Close the open end of a hub motor's steel case, carry the rotor's rear bearing and hold the parking brake. The case end is the datum: bore 104 mm, outside 121.8 mm, four M5 threads on a 113 mm circle. The 17 × 35 × 10 mm bearing starts 9 mm inside it and must slide as the shaft warms. A wave spring, 28.5 × 34.5 mm, pushes it inward with 100 N and needs a 2 mm gap. On the outer side an 87 mm brake is held by three M4 screws on 72 mm and reacts 6 Nm; a cover uses two M4 screws on 112 mm. One brake screw lies straight below the shaft, the cover's two are level with it, and the case's threads stand at 45° between. The 17 mm shaft passes through. Volume is 100 a year, in dry indoor vehicles.

Loads are small: the brake puts 6 / 0.036 / 3 = 56 N on each screw. Aluminium 6061-T6 carries that easily and turns quickly from bar, so no casting is needed at this volume.

The disc is 122 mm across and 8 mm thick. A 2 mm spigot of 103.95 mm centres it in the case, and also gives the brake's M4 threads 10 mm of depth. A 46 mm boss reaches 9 mm inward round the bearing.

The bearing bore is 35.02 mm, so the outer ring can slide. It runs 2 mm past the bearing for the wave spring and ends at a lip with a 28 mm hole, which supports the spring and clears the shaft.

The price of aluminium is warmth: 60 K hotter, the bore gains about 0.02 mm on the steel ring. The spring's preload keeps the ring seated.

The model, in build123d:

```python
"""End shield. The back bearing slides in it, against a wave spring.

z runs outward along the shaft and y points down. The motor's case, here called the spindle, ends at z = 106.
"""

import math
from build123d import *

CLEARANCE = {3: 3.4, 4: 4.5, 5: 5.5, 6: 6.6, 8: 9, 10: 11, 12: 13.5}  # ISO 273
SLIP = 0.02  # the play of the bearing's outer ring in its bore
LEAD_IN = 0.5
SPINDLE_AT = (-40, 106)
SPINDLE_BORE = 104
MOTOR_D = 122
BACK_BEARING = (17, 35, 10)
BACK_BEARING_AT, BEARING_BOSS_D = 97, 46
WAVE_GAP = 2
SHIELD_T, SHIELD_SPIGOT, SHIELD_CIRCLE = 8, 2, 113
BRAKE_AT = SPINDLE_AT[1] + SHIELD_T
BRAKE_CIRCLE = 72
HOOD_CIRCLE = 112
MAX_Z = (Align.CENTER, Align.CENTER, Align.MAX)
UP = (0, 0, 1)


def sin(degrees):
    return math.sin(math.radians(degrees))


def cos(degrees):
    return math.cos(math.radians(degrees))


def circle_of(diameter, count, start=0):
    return [(diameter / 2 * cos(start + k * 360 / count), diameter / 2 * sin(start + k * 360 / count)) for k in range(count)]


def seat(point, way, across=None):
    """A place whose z points along way."""
    return Location(Plane(origin=point, x_dir=across, z_dir=way))


def on_level(points, z, way=UP):
    return [seat((x, y, z), way) for x, y in points]


def drill(seats, diameter, depth):
    with Locations(*seats):
        Cylinder(diameter / 2, depth, align=MAX_Z, mode=Mode.SUBTRACT)


def half_section(outline):
    """The face to revolve about z, from (diameter, z) corners; a third number chamfers that corner."""
    plain = [Vector(p[0] / 2, 0, p[1]) for p in outline]
    points = []
    for k, (p, corner) in enumerate(zip(outline, plain)):
        ends = (plain[k - 1], plain[(k + 1) % len(plain)])
        points += [corner + (end - corner).normalized() * p[2] for end in ends] if len(p) > 2 else [corner]
    return Face(Wire.make_polygon(points))


SHIELD_SCREWS = circle_of(SHIELD_CIRCLE, 4, 45)
HOOD_SCREWS = circle_of(HOOD_CIRCLE, 2)
BRAKE_SCREWS = circle_of(BRAKE_CIRCLE, 3, 90)
WAVE_AT = BACK_BEARING_AT + BACK_BEARING[2]

z0, z1, spigot, bore, floor, c = SPINDLE_AT[1], BRAKE_AT, SPINDLE_BORE - 0.05, BACK_BEARING[1] + SLIP, WAVE_AT + WAVE_GAP, LEAD_IN
with BuildPart() as part:
    revolve(half_section([(bore, BACK_BEARING_AT, c), (BEARING_BOSS_D, BACK_BEARING_AT, c), (BEARING_BOSS_D, z0 - SHIELD_SPIGOT), (spigot, z0 - SHIELD_SPIGOT, c), (spigot, z0),
                          (MOTOR_D, z0), (MOTOR_D, z1, c), (28, z1, c), (28, floor), (bore, floor)]), Axis.Z)
    drill(on_level(SHIELD_SCREWS, z1), CLEARANCE[5], SHIELD_T)
    drill(on_level(BRAKE_SCREWS + HOOD_SCREWS, z1), 4, SHIELD_T + SHIELD_SPIGOT)

result = part.part
```
